When a mini vise grips work above its jaws, the sliding jaw tries to tip backwards. This part, fixed under the jaw's tongue, hooks below the two runners of the guide slot and holds the jaw down. Lengths are measured back from the jaw's gripping face.

- Tongue sole: from 1.8 to 17.4 mm, standing 0.35 mm below the runners' undersides.
- Two M4 x 10 button-head screws, at 6 mm, 9.4 mm apart across the slot; heads 2.2 mm high.
- Slot between the runners: 17.9 mm wide at the bottom.
- Channel below: 27 mm wide, with 0.8 mm radii in its upper corners.
- Bench: 7.15 mm below the tongue sole; nothing may touch it.
- Tipping moment: 37.4 N m at most, about the jaw's rear edge at 18 mm, with the vise open up to 50 mm. At the full 55 mm the jaw's rear overhangs the end of its ways, and it tips about that end, at 13 mm.
- A set screw at 12 mm should be covered.
- Damp and dust; 50,000 a year.

The tipping moment is resisted best far forward of the jaw's rear edge. I let the nose reach 1 mm ahead of the gripping face, so the lever is 19 mm and the lifting force 37,400 / 19 = 1,970 N.

The plate is S500MC strip, 4 mm thick, pierced, blanked, tumbled and zinc plated. At the screw holes 16 mm of its 25 mm width remains, and the stress is 1,970 x 7 / 42.7 = 323 MPa, under the yield of 500. At 3 mm thick it would pass 570. Fully open, though, the vise leaves a lever of only 14 mm: the force is 37,400 / 14 = 2,670 N and the stress 438 MPa. Plain S355, with a yield of 355 MPa, would be 23% over its limit; S500MC stays 12% under its own. With the 2.2 mm heads below it, the plate still clears the bench by 0.95 mm.

The 25 mm width laps each runner by about 3.5 mm and passes through the channel. The tail runs back to 18 mm. It covers the set screw and gives the bolts a longer lever, so each carries, about the sole's end at 17.4 mm, 1,970 x 18.4 / 11.4 / 2 = 1,590 N, or 2,160 N with the vise fully open. The holes are 4.5 mm, and the corners have a 2 mm radius.

The part in CadQuery (millimetres):

```python
"""Keeper plate, of S500MC strip.

The origin lies between the two screw holes, 6 mm behind the jaw's gripping face.
X runs back from there; the top face, at Z = 4, lies against the tongue's sole.
"""

import cadquery as cq

KEEPER_L, KEEPER_W, KEEPER_T, KEEPER_R = 19, 25, 4, 2
KEEPER_NOSE = 7
KEEPER_PITCH = 9.4
KEEPER_HOLE = 4.5

result = (
    cq.Workplane("XY")
    .center(KEEPER_L / 2 - KEEPER_NOSE, 0)
    .rect(KEEPER_L, KEEPER_W)
    .extrude(KEEPER_T)
    .edges("|Z")
    .fillet(KEEPER_R)
    .faces(">Z")
    .workplane(origin=(0, 0, KEEPER_T))
    .pushPoints([(0, -KEEPER_PITCH / 2), (0, KEEPER_PITCH / 2)])
    .hole(KEEPER_HOLE)
)
```
